A slotted cup turns round the pump of a pool robot and sends its jet left, right or rearward. The housing above must lead each jet to its outlet and carry the cup's pivot.

Datum: x from the middle, y forward of the rear axle, z above the floor, in mm.

- Cup: axis at (0, 262); radius 39.2 at z 196, tapering 3.5° to its top at z 249.4; 7 mm pivot pin above, up to z 252.8, where a 9 mm washer and a screw hang the cup from the roof. Its slots run up its side and on over its top.
- Floor plate, separate: top at z 196, screw holes at (±122, 220) and (±92, 283), from below. At each end it reaches down to z 186 behind the grille.
- Side grilles: backs at x ±128, about y 206 to 278, z 188 to 233.
- Lid channel: meets the duct at y 214, 91.8 wide inside, its floor between z 240 and 242.5. It lifts away with the lid.
- A cover above is screwed down at (±122, 220, 241). The way to the lid passes up through an opening in it, 97 wide, that ends at y 237.
- At least 12 m³/h, about 8 kPa inside.
- Always wet; 30,000 a year.

Three outlets at two levels suggest one open-bottomed moulding: a drum round the cup, an arm to each side, and a scoop that climbs to the lid. With the floor left separate, the whole inside draws downward in one piece.

The drum tapers at the cup's own 3.5°. The gap between them stays about 1.8 mm all the way up, and the core releases easily. It is no seal: at 8 kPa water leaves at up to 4 m/s, and the gap's two sides, 192 mm² together, let about 0.6 × 192 mm² × 4 m/s = 1.7 m³/h past to the wrong outlets, a seventh of the flow. That is too much for a housing that must lead each jet to its outlet, so `DRUM_R` must come down from 41 to 40. The gap is then 0.8 mm, its two sides 85 mm², and 0.6 × 85 mm² × 4 m/s = 0.7 m³/h gets past, a sixteenth. The roof has a 7.3 mm hole for the pivot.

The scoop's mouth is about 85 × 27 mm, so 12 m³/h passes at 1.5 m/s. It fits inside the lid's channel, and its edge leans so that the mould's halves can shut on each other there. The arms end at x 126 in plates that close the grilles' backs beyond the openings, down to z 196; below that the floor's ends close them.

Four bosses take the floor's screws. The rear pair runs on up to z 241 and carries the cover. Polypropylene is light and, in a stabilised grade, stands the few mg/l of chlorine in pool water, and 2.5 mm of it holds 8 kPa.

CAD program (FreeCAD, mm):

```python
"""Outlet duct."""

import math
import FreeCAD as App
import Part
from FreeCAD import Vector

PLAY = 0.3  # on the diameter of wet plain bearings
WALL = 2.5
SHUT = 3.5  # degrees that an edge leans where the halves of its mould shut on each other
HOOD_SEAM = [(190, 241), (226, 241), (294, 254)]
LINER_Z = 240
MOUTH_X = 43
HOOD_SCREW = (122, 220)
PUMP_Y = 262
DUCT_Z, DRUM_R, DRUM_Z, DUCT_X = 196, 41, 250, 126
CHANNEL = [(82, 239), (DUCT_X + 8, 220), (DUCT_X + 8, 271), (50, 285)]  # inside of one side arm
SCOOP, SCOOP_Z, MOUTH_Y = [(MOUTH_X, 213.3), (MOUTH_X, 236.5), (25, 236.5), (9, 253)], 270, 214  # inside of the scoop, which takes the water from the cup's side and top to the lid
DUCT_SCREWS = [(s * x, y) for s in (1, -1) for x, y in (HOOD_SCREW, (92, 283))]
PILOT = {3.5: 2.8, 4.2: 3.4}  # for thread-forming screws


def lean(degrees):
    return math.tan(math.radians(degrees))


def outline(points):
    """A closed wire through corners (u, v), or (u, v, radius) where they are rounded."""
    spots, runs = [Vector(p[0], p[1], 0) for p in points], []
    for k, (p, b) in enumerate(zip(points, spots)):
        u, v = (spots[k - 1] - b).normalize(), (spots[(k + 1) % len(spots)] - b).normalize()
        half, r = u.getAngle(v) / 2, p[2] if len(p) > 2 else 0
        if r:
            runs.append([b + u * (r / math.tan(half)), b + (u + v).normalize() * (r / math.sin(half) - r), b + v * (r / math.tan(half))])
        else:
            runs.append([b])
    edges = []
    for run, following in zip(runs, runs[1:] + runs[:1]):
        if len(run) > 1:
            edges.append(Part.Arc(*run).toShape())
        edges.append(Part.LineSegment(run[-1], following[0]).toShape())
    return Part.Wire(edges)


def grown(points, by):
    """The corners of an outline that lies so much further out."""
    spots, out = [Vector(p[0], p[1], 0) for p in points], []
    turn = math.copysign(1, sum(a.cross(b).z for a, b in zip(spots, spots[1:] + spots[:1])))
    for k, (p, b) in enumerate(zip(points, spots)):
        u, v = (b - spots[k - 1]).normalize(), (spots[(k + 1) % len(spots)] - b).normalize()
        move = (u + v).cross(Vector(0, 0, turn)) * (by / (1 + u.dot(v)))
        r = p[2] if len(p) > 2 else 0
        out.append((b.x + move.x, b.y + move.y, r and max(r + by * math.copysign(1, turn * u.cross(v).z), 0.3)))
    return out


def oblong(w, h, at=(0, 0)):
    return [(at[0] + i * w / 2, at[1] + j * h / 2) for i, j in ((-1, -1), (1, -1), (1, 1), (-1, 1))]


def drafted(points, z0, z1, draft):
    """An outline extruded from z0 to z1, narrowing by the draft angle on its way."""
    start = outline(points).translated(Vector(0, 0, z0))
    end = outline(grown(points, -abs(z1 - z0) * lean(draft))).translated(Vector(0, 0, z1))
    return Part.makeLoft([start, end], True, True)


def across(points, x0=-300, x1=300):
    """A side outline (y, z) extruded along X."""
    side = Part.Face(outline(points)).rotated(Vector(0, 0, 0), Vector(1, 1, 1), 120)  # x to y, y to z
    return side.translated(Vector(x0, 0, 0)).extrude(Vector(x1 - x0, 0, 0))


def turned(points, at=(0, 0)):
    """A profile (r, z) revolved about an upright axis."""
    profile = Part.makePolygon([Vector(r, 0, z) for r, z in points + points[:1]])
    return Part.Face(profile).revolve(Vector(0, 0, 0), Vector(0, 0, 1), 360).translated(Vector(at[0], at[1], 0))


def post(at, d, z0, z1, draft=1.0):
    """A round boss or hole of diameter d at z0, narrowing by the draft angle toward z1."""
    return turned([(0, z0), (d / 2, z0), (d / 2 - abs(z1 - z0) * lean(draft), z1), (0, z1)], at)


def pilot(at, screw, z0, z1):
    """The hole for a thread-forming screw that enters at z0, with its lead-in."""
    r, way = PILOT[screw] / 2, math.copysign(1, z1 - z0)
    return turned([(0, z0 - way), (r + 1.25, z0 - way), (r + 0.05, z0 + way * 0.6), (r + 0.05 - abs(z1 - z0) * lean(0.65), z1), (0, z1)], at)


def handed(shape):
    """A feature of the right side, and its twin on the left."""
    return [shape, shape.mirror(Vector(0, 0, 0), Vector(1, 0, 0))]


def both_sides(half):
    """A row that runs from the right to the middle, carried on to the left."""
    return half + [(-x, y) for x, y in half[::-1]]


def duct_body(more):
    """The outlet duct's inside, or its outside at more = WALL: two side arms, the drum and the scoop to the lid."""
    foot = DUCT_Z if more else DUCT_Z - 1
    slope = across(grown([(200, 180), (200, SCOOP_Z), (MOUTH_Y + 8, SCOOP_Z, 8), (SCOOP[-1][1] + 1, DRUM_Z - 2.5), (SCOOP[-1][1] + 1, 180)], more))
    scoop = drafted(grown(both_sides(SCOOP), more), foot, 275, 0.55).common(slope)
    arms = drafted(grown(both_sides(CHANNEL), more), foot, 233 + more, 0.6)
    drum = post((0, PUMP_Y), 2 * (DRUM_R + more), foot, DRUM_Z + more, SHUT)
    return arms.fuse([drum, scoop]).removeSplitter()


def duct_mouth():
    """The floor of the lid's channel lies over its sill, and the channel goes round its sides and roof."""
    return across([(190, LINER_Z - 0.3), (MOUTH_Y, LINER_Z - 0.3), (MOUTH_Y + (276 - LINER_Z) * lean(SHUT), 276), (190, 276)], -MOUTH_X - 4, MOUTH_X + 4)


def duct_ends():
    """The openings that face the side grilles."""
    return handed(drafted(oblong(10.5, 47, (DUCT_X - 1.75, 248)), DUCT_Z - 1, 229, SHUT))


seat = HOOD_SEAM[0][1]
bosses = [post(p, 9.4, DUCT_Z, seat if p[1] == HOOD_SCREW[1] else DUCT_Z + 22, 0.9) for p in DUCT_SCREWS]
pilots = [pilot(p, 4.2, DUCT_Z, DUCT_Z + 20) for p in DUCT_SCREWS]
pilots += [pilot(p, 4.2, seat, seat - 20) for p in DUCT_SCREWS if p[1] == HOOD_SCREW[1]]

duct = duct_body(WALL).common(Part.makeBox(2 * DUCT_X, 120, 100, Vector(-DUCT_X, 200, 190)))
duct = duct.fuse(handed(drafted(oblong(2.4, 73, (DUCT_X + 0.3, 242.5)), DUCT_Z, 236, 0.55))).removeSplitter()  # the plates close the backs of the grilles above the floor
duct = duct.cut(duct_body(0).common(drafted(oblong(2 * DUCT_X - 1.2, 140, (0, PUMP_Y)), DUCT_Z - 2, 280, 0.6)))
duct = duct.fuse(bosses).removeSplitter()
duct = duct.cut(duct_ends() + [duct_mouth(), post((0, PUMP_Y), 7 + PLAY, 245, 256, 0)])
for hole in pilots:
    duct = duct.cut(hole)

result = duct.removeSplitter()
Part.show(result)
```
